Needed: 40 acoustic windows a year, two for each survey vehicle. Each closes a round well in the hull's side, carries a sonar transducer and continues the hull's 200 mm outside diameter.

Heights are from the well's floor, which lies 66 mm from the hull axis.

- Well: 110 mm diameter, with a 105 mm opening in its floor.
- Transducer: head 83 mm diameter, 18 mm high above the floor; flange 104 mm diameter, 2.5 mm thick, just below it. Four screw holes on a 48 mm radius, at 45° to the hull axis. Mass 0.26 kg.
- The window is held from inside the hull by two M4 screws, at height 10 mm, at the well's fore and aft sides.
- The well's wall has 5 mm openings at height 4.5 mm, at its upper and lower sides.
- Sound must pass through water and a thin skin, never through trapped air.
- Both sides flood, to 200 m depth.

Sound sets the shape. The skin over the transducer is 4 mm, curved with the hull, and the room behind it fills with water. Pressure is equal on both sides, so the skin needs strength only against knocks.

The outside is a cylinder cut across a round plug, with a matching hollow inside. Printing in PA12 makes both at once, with no tool for 40 pieces a year. The nylon stays unpainted.

The plug is 109.4 mm across, 0.3 mm clear of the well all round. An 84 mm pocket takes the head with 0.5 mm to spare and leaves a 12.7 mm rim. That rim holds two M4 heat-set inserts for the hull screws and four 2.7 mm holes, 9 mm deep, for tapping screws through the flange.

Two 5 mm passages cross the rim at height 4.5 mm, in line with the openings in the well. Air leaves by the upper one while water enters below. The passages meet the side of the head, 11 mm short of its face, where the 0.5 mm gap alone would not lead the air out. On wetted walls, water in that gap holds back 2 × 0.073 N/m / 0.0005 m = 290 Pa, a bubble up to 29 mm high. So a groove 10 mm wide and 4 mm deep runs up the pocket's wall at each passage, from the floor to the hollow's roof, and the skin above it stays 4 mm thick.

The narrowest way out is then the 2.3 mm between the head's edge and the roof. Water there holds back 2 × 0.073 N/m / 0.0023 m = 63 Pa, so a bubble up to 6 mm high can still stay at the head's upper edge, before less than 4% of its face.

The model, in build123d:

```python
"""Side window."""

from build123d import *

HULL_D = 200
SHELL_WALL = 4
SHELL_ID = HULL_D - 2 * SHELL_WALL
DIAGONAL = range(45, 360, 90)
WINDOW_D = 110
WINDOW_SEAT, WINDOW_POCKET, WINDOW_SCREW, WINDOW_BOLT_R = 66, 84, 10, 48
WINDOW_VENT_D, WINDOW_VENT_AT = 5, 4.5  # water, not air, must lie before the transducer
WINDOW_GROOVE_W, WINDOW_GROOVE_DEPTH = 10, 4  # in the pocket's wall, from the roof to each vent: air passes the transducer's head
CLEAR = {2: 2.4, 3: 3.4, 4: 4.5, 5: 5.5, 6: 6.6}
INSERT_L = {4: 6, 5: 7}


def circle_of(r, z, angles, facing=1):
    """Places on a bolt circle; their z points along the axis, or against it."""
    return [Rot(0, 0, a) * Pos(r, 0, z) * Rot(0 if facing > 0 else 180, 0, 0) for a in angles]


def radial(r, z, angles):
    """Places round the axis; their z points outward and their x along the axis."""
    return [Rot(0, 0, a) * Location(Plane((r, 0, z), x_dir=(0, 0, 1), z_dir=(1, 0, 0))) for a in angles]


def turned(outline):
    """Half section of a turned outline."""
    with BuildSketch(Plane.XZ) as half:
        Polygon(*[(d / 2, z) for d, z in outline], align=None)
    return Plane.XZ * half.sketch_local


def through(d, depth):
    return [(0, 2), (d, 2), (d, -depth), (0, -depth)]


def insert_hole(m):
    return through(m + 1, INSERT_L[m])[:3] + [(CLEAR[m], -INSERT_L[m]), (CLEAR[m], -INSERT_L[m] - 3), (0, -INSERT_L[m] - 3)]


def holes(outline, places):
    """Cuts one hole at each place of the piece being built."""
    tool = Solid.revolve(turned(outline).face(), 360, Axis.Z)
    add([p * tool for p in places], mode=Mode.SUBTRACT)


TRANSDUCER_BOLTS = circle_of(WINDOW_BOLT_R, 0, DIAGONAL, -1)
WINDOW_OD = WINDOW_D - 0.6
WINDOW_INSERTS = radial(WINDOW_OD / 2, WINDOW_SCREW, [0, 180])

axis = Location((0, 0, -WINDOW_SEAT), (0, 90, 0))
with BuildPart() as room:
    Cylinder(WINDOW_POCKET / 2, HULL_D / 2)
    Box(WINDOW_GROOVE_W, WINDOW_POCKET + 2 * WINDOW_GROOVE_DEPTH, HULL_D / 2)  # both grooves
    with Locations(axis):
        Cylinder(SHELL_ID / 2, HULL_D, mode=Mode.INTERSECT)
with BuildPart() as window:
    revolve(turned([(0, 0), (WINDOW_OD - 1, 0), (WINDOW_OD, 0.5), (WINDOW_OD, HULL_D / 2), (0, HULL_D / 2)]), Axis.Z)
    with Locations(axis):
        Cylinder(HULL_D / 2, HULL_D, mode=Mode.INTERSECT)
    add(room.part, mode=Mode.SUBTRACT)
    holes(insert_hole(4), WINDOW_INSERTS)
    holes(through(2.7, 9), TRANSDUCER_BOLTS)
    holes(through(WINDOW_VENT_D, (WINDOW_D - WINDOW_POCKET) / 2 + 1), radial(WINDOW_OD / 2, WINDOW_VENT_AT, [90, 270]))

result = window.part
```
